- A niche in the front wall of a machine's coolant tray. It holds the compressed-air coupler for a blow gun, and keeps most of it behind the wall, out of the way of feet and pallets.
- Wall: 3 mm steel, upright, with an opening 86 mm wide and 50 mm high.
- Tray floor: its upper face lies 3.8 mm below the opening's lower edge, behind the wall.
- Coupler: bulkhead type, 23 mm across, standing 46 mm forward from its mounting face. Its release sleeve is the 23 mm part, 14 to 34 mm from that face. Its G1/4 thread (13.16 mm) is 16 mm long and takes a 4 mm nut and the air tube behind.
- An operator pushes the hose plug in and releases it with one hand.
- Coolant and chips fall behind the wall and must not get out through the niche.
- Air at 6 bar. Only hand force acts on the part.
- 100 a year.

Coolant splashes behind this niche, so it is a closed pan: one blank of 2 mm DC01, laser-cut, with four sides folded up and the corners welded shut. It is welded to the back of the tray's wall and coated with the tray. For 100 a year this needs no press tool.

Inside, the pan measures 86 × 50 mm, flush with the edges of the opening. Its 2 mm lower side leaves 1.8 mm above the tray's floor.

The floor of the pan lies 32 mm behind the wall's face. So 32 of the coupler's 46 mm are sheltered, and 14 mm stand out.

The 13.5 mm hole for the coupler is in the middle, 43 mm from the left edge and 25 mm above the lower one. 18 of the release sleeve's 20 mm lie inside the niche, so for release with one hand a thumb and a finger must grip it there from opposite sides. Each is some 20 mm thick, and has 31.5 mm beside the coupler. A hole 22 mm from the left edge would leave only 10.5 mm on that side. With the 2 mm sheet and the 4 mm nut, 10 mm of thread remain for the air tube. The hole is 0.3 mm wider than the thread, and coolant could creep out there, so the coupler is bedded in oil-resistant polyurethane sealant where it bears on the pan. A new coupler needs a fresh bead.

CAD program (build123d, mm):

```python
"""Air recess, drawn in its place on the machine.

x runs to the right and z up; the opening's lower left corner lies at x = 854, z = 218. y runs rearward from the wall's front face.
"""

import math
from build123d import *

X, Y, Z = Vector(1, 0, 0), Vector(0, 1, 0), Vector(0, 0, 1)


def grown(span, by):
    return (span[0] - by, span[1] + by)


SHEET, TRAY_SHEET = 2, 3
AIR_RECESS_X, AIR_RECESS_Z, AIR_RECESS_DEPTH, AIR_COUPLER_AT = (854, 940), (218, 268), 32, (897, 243)  # in the middle, with room for a thumb and a finger
CUT = Mode.SUBTRACT
STANDING = (Align.CENTER, Align.CENTER, Align.MIN)
PLANES = {"x": (Plane.YZ, X), "y": (Plane.XZ, Y), "z": (Plane.XY, Z)}


def seat(point, way, across=None):
    """The place of a piece whose origin lies at point, with its z along way and its x along across."""
    return Location(Plane(origin=point, z_dir=way, x_dir=across or (Y if abs(way.X) > 0.5 else X)))


def outline(*points, r=0):
    with BuildSketch() as sketch:
        with BuildLine():
            Polyline(*points, close=True)
        make_face()
        if r:
            fillet(sketch.vertices(), r)
    return sketch.sketch


def oblong(u, v, r=0):
    (u0, u1), (v0, v1) = sorted(u), sorted(v)
    return outline((u0, v0), (u1, v0), (u1, v1), (u0, v1), r=r)


def pad(sketch, axis, span, mode=Mode.ADD):
    """Extrudes a sketch over a span of an axis. The sketch lies in (y, z), (x, z) or (x, y)."""
    plane, way = PLANES[axis]
    extrude(sketch.moved(Pos(way * min(span)) * plane.location), amount=max(span) - min(span), dir=way, mode=mode)


def block(x, y, z, mode=Mode.ADD):
    pad(oblong(x, y), "z", z, mode)


def drill(points, way, d, depth, start=0, mode=CUT):
    with Locations(*[seat(Vector(p) + way * start, way) for p in points]):
        Cylinder(d / 2, depth - start, align=STANDING, mode=mode)


def turn_of(a, b, c):
    return math.copysign(1, (b - a).cross(c - b).Z)


def fold(*path, t=SHEET, r=None, side=None):
    """The section of a bent sheet. The path follows the face that is outside at the first bend; r gives other inside radii than t, by corner."""
    points = [Vector(p) for p in path]
    side = side or turn_of(*points[:3])
    normals = [Z.cross((b - a).normalized()) * side for a, b in zip(points, points[1:])]
    edges, ends = [], []
    for depth in (0, t):
        last = first = points[0] + normals[0] * depth
        for k, (n1, n2) in enumerate(zip(normals, normals[1:]), 1):
            inward, inside = turn_of(*points[k - 1:k + 2]) * side, (r or {}).get(k, t)
            reach = inside + t if inward > 0 else -inside
            centre = points[k] + (n1 + n2) * (reach / (1 + n1.dot(n2)))
            arc = [centre + n * (depth - reach) for n in (n1, (n1 + n2).normalized(), n2)]
            edges += [Edge.make_line(last, arc[0]), Edge.make_three_point_arc(*arc)]
            last = arc[2]
        ends.append((first, points[-1] + normals[-1] * depth))
        edges.append(Edge.make_line(last, ends[-1][1]))
    return Face(Wire(edges + [Edge.make_line(a, b) for a, b in zip(*ends)]))


def lip(axis, span, *path, t=SHEET):
    """Bends a flange off a sheet's edge, with a relief at each end. The path starts on the sheet and turns at its edge."""
    start, corner, after = (Vector(p) for p in path[:3])
    root, side = corner + (start - corner).normalized() * 2.5 * t, turn_of(start, corner, after)
    pad(fold(root, corner, t=t, side=side), axis, (min(span) - t, max(span) + t), CUT)
    pad(fold(root, *path[1:], t=t), axis, span)


def pan(axis, u, v, floor, rim, t=SHEET):
    """A sheet with four sides folded up from floor to rim; its corners are welded shut, and drawn with their weld gap"""
    plane, way = PLANES[axis]
    floor, rim = (level * plane.z_dir.dot(way) for level in (floor, rim))
    bend_end = floor + math.copysign(2.5 * t, rim - floor)
    with BuildPart() as folded:
        pad(fold((u[0], rim), (u[0], floor), (u[1], floor), (u[1], rim), t=t), "y", v)
        for edge, inward in zip(v, (t, -t)):
            lip("x", (u[0] + 3 * t, u[1] - 3 * t), (sum(v) / 2, floor), (edge, floor), (edge, rim), t=t)
            block((u[0] + t + 0.2, u[1] - t - 0.2), (edge, edge + inward), (bend_end, rim))
    add(folded.part.moved(plane.location))


AIR_COUPLER = seat((AIR_COUPLER_AT[0], AIR_RECESS_DEPTH, AIR_COUPLER_AT[1]), -Y)

with BuildPart() as recess:
    pan("y", grown(AIR_RECESS_X, SHEET), grown(AIR_RECESS_Z, SHEET), AIR_RECESS_DEPTH + SHEET, TRAY_SHEET)
    drill([AIR_COUPLER.position], Y, 13.5, SHEET)  # the coupler is bedded in sealant

result = recess.part
```
